A spinning hub needs a third, soft-mounted bearing above its motor plate. Your part holds that bearing. Heights in mm from the plate's top face.

- Plate: 12.72 bore on the axis, free down to −4.75; M3 threads at (±18.5, 0).
- Bearing: 26 outside, from 22.45 to 27.45, put in from above. It sits in a 26 x 1.5 O-ring, wants about 20% squeeze, and may shift 0.3 sideways without touching metal.
- Hub inside: 9.5 across from −3.55 to 2.25, then 16 up to the bearing. A disc turns above 31.65.
- Two M3 set screws in the hub, at height 5.25 and ±60 degrees from x, must be reached from outside with a straight key.

The bearing pushes sideways with up to 120 N, turning at up to 5,331 rpm. Its seat must line up with the plate's bore. 25 a year.

Alignment decides the process: seat, O-ring groove, foot and spigot are turned from 6061-T6 bar in one chucking. The 12.7 mm spigot, 3 mm long, drops into the plate's bore with 0.02 mm of play.

The seat is 26.8 mm across, which leaves the bearing 0.4 mm all round. The groove is 28.4 mm across and 2 mm wide. It gives the 1.5 mm cord 1.2 mm of room, so 20% squeeze, and the cord fills 74% of it. Only 0.8 mm of wall stays behind the groove, but the 30 mm tube is thicker just above and below.

On the mill, two curved flanks are cut to a height of 10 mm. They trim the foot to 16 mm wide at its middle and open windows into the 24 mm bore for the key. Two legs remain, at least 3 mm thick; 120 N at the bearing bends them at about 12 MPa. The housing ends at 28 mm, 3.65 mm under the disc.

The part in CadQuery (millimetres):

```python
"""Steady housing."""

import cadquery as cq

EDGE_BREAK, DEBURR = 0.4, 0.2
LEAD_IN = 0.3
M3_CLEAR = 3.4
GROOVE_D, GROOVE_W, GROOVE_Z, GROOVE_BREAK = 28.4, 2.0, 25.0, 0.1
STEADY_TUBE_D, STEADY_TUBE_BORE, STEADY_H = 30.0, 24.0, 28.0
STEADY_SEAT_D, STEADY_SEAT_L, STEADY_FLOOR_T, TOOL_R = 26.8, 6.5, 1.5, 0.4
STEADY_SPIGOT_D, STEADY_SPIGOT_BORE, STEADY_SPIGOT_L = 12.7, 10.7, 3.0
FLANGE_D, FLANGE_T, FLANGE_HOLE_PITCH = 44.0, 4.5, 37.0
FLANK_W, FLANK_R, FLANK_H = 16.0, 80.0, 10.0  # the two flanks open windows to the set screws
FLANGE_HOLES = [(side * FLANGE_HOLE_PITCH / 2, 0) for side in (-1, 1)]


def rims(part, *points):
    """The round edges of those (radius, height) pairs."""
    return part.edges("%CIRCLE").filter(
        lambda e: any(abs(e.radius() - r) < 1e-3 and abs(e.Center().z - z) < 1e-3 for r, z in points)
    )


seat_z = STEADY_H - STEADY_SEAT_L
spigot_end, flange_under, flange_top = (STEADY_SPIGOT_D / 2, -STEADY_SPIGOT_L), (FLANGE_D / 2, 0), (FLANGE_D / 2, FLANGE_T)
tube_root, tube_end = (STEADY_TUBE_D / 2, FLANGE_T), (STEADY_TUBE_D / 2, STEADY_H)
seat_mouth, seat_root, floor_root = (STEADY_SEAT_D / 2, STEADY_H), (STEADY_SEAT_D / 2, seat_z), (STEADY_TUBE_BORE / 2, STEADY_FLOOR_T)
groove_lips = [(STEADY_SEAT_D / 2, GROOVE_Z + side * GROOVE_W / 2) for side in (-1, 1)]

housing = (
    cq.Workplane("XZ")
    .polyline([
        (STEADY_SPIGOT_BORE / 2, -STEADY_SPIGOT_L), spigot_end, (STEADY_SPIGOT_D / 2, 0), flange_under, flange_top, tube_root, tube_end,
        seat_mouth, seat_root, (STEADY_TUBE_BORE / 2, seat_z), floor_root, (STEADY_SPIGOT_BORE / 2, STEADY_FLOOR_T),
    ])
    .close()
    .revolve(360, (0, 0), (0, 1))
)
housing = housing.cut(cq.Workplane("XY", origin=(0, 0, GROOVE_Z)).cylinder(GROOVE_W, GROOVE_D / 2))
housing = rims(housing, *groove_lips).chamfer(GROOVE_BREAK)
housing = rims(housing, tube_root, seat_root, floor_root).fillet(TOOL_R)
housing = rims(housing, flange_under, flange_top, tube_end, seat_mouth).chamfer(EDGE_BREAK)
housing = rims(housing, spigot_end).chamfer(LEAD_IN)

flank = (
    cq.Workplane("XY")
    .circle(FLANGE_D)
    .extrude(FLANK_H)
    .cut(cq.Workplane("XY").center(0, FLANK_W / 2 - FLANK_R).circle(FLANK_R).extrude(FLANK_H))
)
housing = housing.cut(flank).cut(flank.mirror("XZ"))

housing = housing.cut(cq.Workplane("XY").pushPoints(FLANGE_HOLES).circle(M3_CLEAR / 2).extrude(FLANGE_T))
housing = rims(housing, (M3_CLEAR / 2, 0)).chamfer(DEBURR)

result = housing
```
